This part ties the end of a lifting crank down to a pallet truck's base, so that the crank turns as the forks rise. It joins two parallel 16 mm pins 78 mm apart, each held in a fork-shaped seat with 21 mm between its cheeks; below the lower pin, the seat's floor is 20.5 mm from the pin's axis. The pull is 5.8 kN at the rated load, and at each lift the part swings through 12° about the lower pin and 50° about the upper one, unseen and seldom greased. Production takes 400 a year.

A straight pull between two pins needs no more than a flat bar with two eyes. It is laser-cut from 20 mm S355 plate, which leaves 0.5 mm each side in the seats and needs no machining on its faces. Plate sold as 20 mm can be up to 1 mm thicker and, once painted, would jam in the seats, so it is measured before cutting and used only up to 20.2 mm.

The thickness is set by the bearings, not by strength. Dry composite bushes of 16 x 18 x 20 mm carry 5,800 / (16 x 20) = 18 MPa, while the steel beside an eye sees only 5,800 / (20 x 20) = 15 MPa.

Both ends are round with a radius of 19 mm. That leaves 1.5 mm above the lower seat's floor and 10 mm of steel round each bush. The bush holes are drilled and reamed to 18 mm in one jig, which fixes the 78 mm between them, and each has a 0.5 mm lead-in on one side for pressing. The link is painted.

CAD program (FreeCAD, mm):

```python
"""Link."""

import math
import FreeCAD as App
import Part
from FreeCAD import Vector

LIFT_Y = 181
CRANK = (LIFT_Y, 97)
CRANK_TIP = (-155, 49)
LUG = (25, 68)
TIP_PIN = (CRANK[0] + CRANK_TIP[0], CRANK[1] + CRANK_TIP[1])
LINK_L = math.dist(TIP_PIN, LUG)
PIN_BUSH = 18
EYE_T = 20
LEAD_IN = 0.5


def polar(radius, angle):
    return radius * math.cos(math.radians(angle)), radius * math.sin(math.radians(angle))


def lever(a, radius_a, b, radius_b):
    """Two round ends and the tangents between them."""
    way = math.degrees(math.atan2(b[1] - a[1], b[0] - a[0]))
    spread = math.degrees(math.acos((radius_a - radius_b) / math.dist(a, b)))
    rim = lambda centre, radius, angle: Vector(*centre, 0) + Vector(*polar(radius, way + angle), 0)
    a1, a2, a3 = [rim(a, radius_a, angle) for angle in (spread, 180, -spread)]
    b1, b2, b3 = [rim(b, radius_b, angle) for angle in (-spread, 0, spread)]
    back = Part.Arc(a1, a2, a3).toShape()
    front = Part.Arc(b1, b2, b3).toShape()
    return Part.Face(Part.Wire([
        back,
        Part.LineSegment(a3, b1).toShape(),
        front,
        Part.LineSegment(b3, a1).toShape(),
    ]))


link = lever((0, 0), 19, (LINK_L, 0), 19).extrude(Vector(0, 0, EYE_T))
for x in (0, LINK_L):
    link = link.cut(Part.makeCylinder(PIN_BUSH / 2, EYE_T + 2, Vector(x, 0, -1)))
    link = link.cut(Part.makeCone(PIN_BUSH / 2, PIN_BUSH / 2 + LEAD_IN, LEAD_IN, Vector(x, 0, EYE_T - LEAD_IN)))

result = link
Part.show(result)
```
